Behind a robotic mower's carry handle the shell has a window. Something must close it, give the fingers room and stop the handle from tearing out. Datum: lawn under the axle's middle; X forward, Y left, Z up, mm.

- Window: 124 wide, z 120 to 196, in a 2.8 wall whose inner face is at x −401 at z 130 and leans forward 2 degrees. Beyond y ±56 it curves forward, by 1.2 at y ±81.
- Handle bosses, Ø8, end at x −393, at y ±71, z 160 and 188. Screws 4.2 enter them from the front.
- The chassis flange stands in front, at x −372.
- The handle pulls to the rear with 180 N through the screws.
- Rain and hose water must run out.
- Yearly need: 60,000.

The pull has to reach the shell round the window, not at four points. The cup therefore has a tray, 162 by 88 mm, whose rim lies on the shell's inner face and overlaps the window by 19 mm at each end. The screws' heads bear on the tray's floor, where the handle's bosses end, so pulling the handle presses the rim against the shell.

In the middle a pocket goes forward to x −375, as deep as the flange allows with 3 mm to spare. Its floor slopes at 45 degrees toward the rear. Nine slots of 7 by 10 mm in that floor, at z 123 to 133, let most of the water through. The rest runs down into the tray, whose bottom lies at z 117, 3 mm under the window's edge and 6 mm under the slots. With the slots alone, 3 mm of water would stand there. The tray's lower wall therefore has three notches at y −60, 0 and 60, each 8 mm wide and running 4 mm forward from the rim; through them the water runs down the shell's inner face. They are open toward the rear, so they need no slide either, and their sides lean by 4 degrees, because the mould's halves shut on them.

It is moulded in ASA with 2.4 mm walls. The mould's halves shut against each other in the slots, so they need no slide. Hollow corners are rounded by 1.2 mm.

The model, in FreeCAD:

```python
"""Handle cup. Closes the shell's window from inside and spreads the handle's pull round it; the grille drains the pocket, and three notches drain the tray."""

import math
import FreeCAD as App
import Part
from FreeCAD import Vector

WALL = 2.8                       # top shell
TRIM_WALL = 2.4                  # the cup
DRAFT = 1.0
SIDES = (1, -1)                  # left, right
LARGE_CLEAR = 4.7                # clearance hole of the handle's screws
BAND_Z = 130
SHELL_DRAFT = 2.0
SIDE_FRONT, SIDE_REAR, TAIL_X = (118, 184), (-388, 167), -404
SHELL_PLAN = [(192, 0, 380), (178, 78, 0), (154, 134, 380), (*SIDE_FRONT, 0), (*SIDE_REAR, 36), (TAIL_X, 80, 260)]
HANDLE_Y, HANDLE_BOSS_X = 71, -393
HANDLE_SCREWS = [(HANDLE_Y, 160), (HANDLE_Y, 188)]           # (y, z)
GRIP = (124, 76)
GRIP_Z = 158
GRIP_BACK_X = -375
GRILLE, GRILLE_PITCH, GRILLE_Z, GRILLE_SLOT = 9, 13, 128, (7, 10)
NOTCH = [(-397.7, 3.7, 1.2), (-402, 4, 0)]                   # half outline (x, y, radius); the mould's halves shut on its leaning sides
NOTCH_YS, NOTCH_Z = (-60, 0, 60), (112, 119)                 # they pass through the tray's lower wall and drain it

XZ = App.Placement(Vector(0, 0, 0), App.Rotation(Vector(1, 0, 0), 90))       # drawn in x and z, normal -y
YZ = App.Placement(Vector(0, 0, 0), App.Rotation(Vector(1, 1, 1), 120))      # drawn in y and z, normal +x


def slope(degrees):
    return math.tan(math.radians(degrees))


def mirrored(half):
    """A whole outline from the corners on one side of v = 0."""
    return [*half, *((u, -v, r) for u, v, r in reversed(half) if v)]


def oblong(length, width, radius, u=0, v=0):
    return [(u + a * length / 2, v + b * width / 2, radius) for a, b in ((1, 1), (-1, 1), (-1, -1), (1, -1))]


def sides_of(corners, inset=0.0, height=0.0):
    """The lines and arcs round corners (u, v, radius), moved in by inset."""
    points = [Vector(u, v, height) for u, v, _ in corners]
    hand = math.copysign(1, sum(a.cross(b).z for a, b in zip(points, points[1:] + points[:1])))
    bends = []
    for k, (corner, (_, _, radius)) in enumerate(zip(points, corners)):
        before = (corner - points[k - 1]).normalize()
        after = (points[(k + 1) % len(points)] - corner).normalize()
        turn = math.atan2(before.cross(after).z, before.dot(after))
        middle = (before + after).normalize()
        left = Vector(-middle.y, middle.x, 0)
        point = corner + left * (hand * inset / math.cos(turn / 2))
        radius = radius and max(radius - inset * hand * math.copysign(1, turn), 0.4)
        reach = radius * math.tan(abs(turn) / 2)
        crown = point + left * math.copysign(radius / math.cos(turn / 2) - radius, turn)
        bends.append((point - before * reach, crown, point + after * reach, radius))
    edges = []
    for (start, crown, end, radius), following in zip(bends, bends[1:] + bends[:1]):
        if radius:
            edges.append(Part.Arc(start, crown, end).toShape())
        edges.append(Part.LineSegment(end, following[0]).toShape())
    return edges


def wall_between(low, high):
    """The flat or conical face between two edges of neighbouring outlines."""
    a, b = [low.valueAt(t) for t in (low.FirstParameter, low.LastParameter)]
    d, c = [high.valueAt(t) for t in (high.FirstParameter, high.LastParameter)]
    if isinstance(low.Curve, Part.Circle):
        circle = low.Curve
        return Part.makeLine(a, d).revolve(circle.Center, circle.Axis, math.degrees(low.Length / circle.Radius))
    return Part.Face(Part.makePolygon([a, b, c, d, a]))


def stack(corners, levels):
    """One outline drawn through levels (height, inset)."""
    rings = [sides_of(corners, inset, height) for height, inset in levels]
    walls = [wall_between(*edges) for low, high in zip(rings, rings[1:]) for edges in zip(low, high)]
    return Part.Solid(Part.Shell([Part.Face(Part.Wire(rings[0])), *walls, Part.Face(Part.Wire(rings[-1]))]))


def drafted(corners, foot, tip, inset=0.0, draft=DRAFT):
    """An outline (y, z) drawn from foot to tip along x, narrowing by its draft."""
    solid = stack(corners, [(foot, inset), (tip, inset + abs(tip - foot) * slope(draft))])
    solid.Placement = YZ
    return solid


def prism(corners, start, end, inset=0.0):
    return Part.Face(Part.Wire(sides_of(corners, inset, start))).extrude(Vector(0, 0, end - start))


def side_cut(points, y0, y1, inset=0.0):
    """A profile (x, z) drawn across the mower from y0 to y1."""
    solid = prism([(x, z, 0) for x, z in points], -y1, -y0, inset)
    solid.Placement = XZ
    return solid


def inside_corners(part, widest=125):
    """The edges in which two walls meet in a hollow corner, up to the widest angle."""
    sides = {}
    for face in part.Faces:
        for edge in face.Edges:
            middle = edge.valueAt(edge.getParameterByLength(edge.Length / 2))
            normal = face.normalAt(*face.Surface.parameter(middle))
            sides.setdefault(edge.hashCode(), (edge, middle, []))[2].append(normal)
    corners = []
    for edge, middle, normals in sides.values():
        if len(normals) < 2 or math.degrees(normals[0].getAngle(normals[1])) <= 180 - widest:
            continue
        # off one wall and behind the other there is material only in a hollow corner
        if part.isInside(middle + (normals[0] - normals[1]) * 0.01, 1e-6, False):
            corners.append(edge)
    return corners


def left_and_right(places):
    """Each place (y, z) on the left and on the right."""
    return [(side * y, z) for y, z in places for side in SIDES]


def shell_walls(plan, inset):
    return stack(mirrored(plan), [(z, inset + (z - BAND_Z) * slope(SHELL_DRAFT)) for z in (30 - inset, 275)])


def grip_window():
    return oblong(*GRIP, 8, 0, GRIP_Z)


def grip_form(inset=0.0):
    """The handle cup as a solid: a shallow tray, and in it the finger pocket with its floor at 45 degrees."""
    width, height = GRIP
    tray = drafted(oblong(width + 38, height + 12, 10, 0, GRIP_Z), -410 - inset, HANDLE_BOSS_X + TRIM_WALL - inset, inset, 2)
    pocket = drafted(grip_window(), -400, GRIP_BACK_X - inset, inset - TRIM_WALL, 2)
    x, z = HANDLE_BOSS_X + TRIM_WALL * math.sqrt(2), GRIP_Z - height / 2
    return tray.fuse(pocket.cut(side_cut([(x - 12, z - 12), (x + 30, z + 30), (x + 30, z - 12)], -width, width, -inset)))


cup = grip_form().cut(grip_form(TRIM_WALL))
cup = cup.common(shell_walls(SHELL_PLAN, WALL)).Solids[0]
cup = cup.makeFillet(TRIM_WALL / 2, inside_corners(cup))

screw_holes = [Part.makeCylinder(LARGE_CLEAR / 2, 5, Vector(HANDLE_BOSS_X - 1, y, z), Vector(1, 0, 0))
               for y, z in left_and_right(HANDLE_SCREWS)]
grille = [drafted(oblong(*GRILLE_SLOT, 2, (k - GRILLE // 2) * GRILLE_PITCH, GRILLE_Z), HANDLE_BOSS_X, GRIP_BACK_X + 1)
          for k in range(GRILLE)]
notches = [prism(mirrored(NOTCH), *NOTCH_Z).translated(Vector(0, y, 0)) for y in NOTCH_YS]
cup = cup.cut(screw_holes + grille + notches)

result = cup
Part.show(result)
```
